- Damps the swing of a crane-hung harvester head: one disc lies on each side of a steel eye that swings ±60° in a fork.
- Eye: 100 mm across, 60 mm thick.
- A bronze bush, 55 mm outside, stands at least 4 mm out of the eye on each side.
- 6 mm of space between the eye and the steel face opposite, which is at least 100 mm wide. On one side of the eye, six M8 threaded holes on a 72 mm circle open into that face.
- A disc spring squeezes the stack with 31 kN.
- Wanted: about 700 Nm from the two discs together. It only has to damp, not hold.
- Slow movement, all day, in rain and frost; grease may creep in from the bush.
- 24 a year, counted as four on each head.

Steel on steel would seize under 31 kN, so the disc is phenolic laminate, which runs dry against steel and doesn't rust to it. It is turned from laminate tube, with no mould to pay for.

The outside is 94 mm, 3 mm inside the eye's edge all round, so the eye supports the whole face as it swings. The 55.6 mm bore slips over the bush, which centres the disc. The flat faces between the chamfers bear 31,000 / 4,277 = 7.2 MPa. Where the six threaded holes open under the disc, they take away 302 mm², and the rest bears 31,000 / 3,975 = 7.8 MPa.

Two discs at a mean radius of 37.4 mm need a friction of 700 / (2 × 31,000 × 0.0374) = 0.30. That is plausible when dry, but grease will lower it, so the damping is to be tested. The disc fills the 6 mm space, and its edges are chamfered by 0.5 mm against chipping.

The part in build123d (millimetres):

```python
"""Friction disc."""

import math
from collections import namedtuple
from build123d import *

Round = namedtuple("Round", "x y r")  # a circle that an outline wraps; a negative r is hollow
Bush = namedtuple("Bush", "bore outer length collar collar_t")
DISC_T = 6
DISC_D = 94
LINK_BUSH = Bush(45, 55, 74, 0, 0)


def polar(r, angle, centre=(0, 0)):
    return (centre[0] + r * math.cos(math.radians(angle)), centre[1] + r * math.sin(math.radians(angle)))


def heading(a, b):
    return math.degrees(math.atan2(b[1] - a[1], b[0] - a[0]))


def outline(*nodes):
    """A face through corners (x, y), rounded corners (x, y, radius) and Round circles; anticlockwise if it has circles."""
    wraps = [n.r if isinstance(n, Round) else 0 for n in nodes]
    ways = [heading(a, b) - math.degrees(math.asin((rb - ra) / math.dist(a[:2], b[:2])))
            for a, b, ra, rb in zip(nodes, nodes[1:] + nodes[:1], wraps, wraps[1:] + wraps[:1])]
    ends = []
    for k, node in enumerate(nodes):
        into, out = ways[k - 1], ways[k]
        if wraps[k]:
            ends.append((polar(wraps[k], into - 90, node), polar(wraps[k], out - 90, node)))
        else:
            back = node[2] * abs(math.tan(math.radians(out - into) / 2)) if len(node) > 2 else 0
            ends.append((polar(-back, into, node), polar(back, out, node)))
    edges = []
    for k, (start, end) in enumerate(ends):
        if math.dist(start, end) > 1e-6:
            edges.append(Edge.make_tangent_arc(start, polar(1, ways[k - 1]), end))
        if math.dist(end, following := ends[(k + 1) % len(ends)][0]) > 1e-6:
            edges.append(Edge.make_line(end, following))
    face = Face(Wire(edges))
    return face if face.normal_at().Z > 0 else -face


def turned(*steps):
    """The half section of a round piece about Z, through (diameter, z) and chamfered (diameter, z, chamfer) corners."""
    points, spots = [], [(s[0] / 2, s[1]) for s in steps]
    for k, step in enumerate(steps):
        if len(step) > 2:
            points += [polar(step[2], heading(spots[k], spots[j % len(steps)]), spots[k]) for j in (k - 1, k + 1)]
        else:
            points.append(spots[k])
    return Plane.XZ * outline(*points)


def sleeve(outer, bore, z0, z1, edge=1):
    return turned((bore, z0, edge), (outer, z0, edge), (outer, z1, edge), (bore, z1, edge))


with BuildPart() as part:
    revolve(sleeve(DISC_D, LINK_BUSH.outer + 0.6, 0, DISC_T, 0.5))

result = part.part
```
